The front panel of a lobby robot is smooth black polycarbonate with no visible screws. Design the stand-off that ties it to the frame; each robot has four, so 800 a year.

The panel's inner face is flat and lies 49 mm in front of a steel bar, parallel to it. The bar is 4 mm thick with a 6 mm hole at each place. An M4 screw with a captive washer comes through from behind, 15 mm long under the washer. The panel is not painted, and its outside must show no mark.

Visitors lean on the panel. Count on 25 N at each stand-off, in any direction. Technicians remove the panel now and then.

The stand-off is bonded to the panel, so nothing shows in front. I turn it from ABS rod, 49 mm long, which sets the panel's distance without shims.

The stem is 14 mm across. A 25 N side load at the panel bends it with at most 25 × 49 = 1,225 N mm at the bar, or 5 MPa. At the panel it widens over 4 mm to a 22 mm foot. That gives 380 mm² of bond and spreads the load over the thin sheet.

The M4 thread is cut straight into the plastic. With 4 mm of bar under the washer, 11 mm of screw engages, nearly three diameters, which suits plastic and occasional removal. The thread is 14 mm deep, so the screw never bottoms. A 0.5 mm chamfer eases the end that meets the bar.

CAD program (CadQuery, mm):

```python
"""Panel boss."""

import cadquery as cq

WALL = 3
FLAT_Y = 176
POST = 20
POST_Y = 110
BAR_Y = POST_Y + POST / 2
BAR_T = 4
BAR_FACE = BAR_Y + BAR_T
THREAD = 4
PITCH = 0.7

BOSS_L = FLAT_Y - WALL - BAR_FACE
PANEL_BOSS = [(0, 0), (7, 0), (7, BOSS_L - 7), (11, BOSS_L - 3), (11, BOSS_L), (0, BOSS_L)]
BOSS_THREAD = 14

# An outline of (radius, z), revolved about z
boss = (
    cq.Workplane("XZ")
    .polyline(PANEL_BOSS)
    .close()
    .revolve(360, (0, 0), (0, 1))
    .faces("<Z")
    .edges()
    .chamfer(0.5)
)

# Blind thread, drilled three pitches deeper
result = (
    boss.faces("<Z")
    .workplane(origin=(0, 0, 0))
    .hole(THREAD, BOSS_THREAD)
    .faces("<Z")
    .workplane(origin=(0, 0, 0))
    .hole(round(THREAD - PITCH, 1), BOSS_THREAD + 3 * PITCH)
)
```
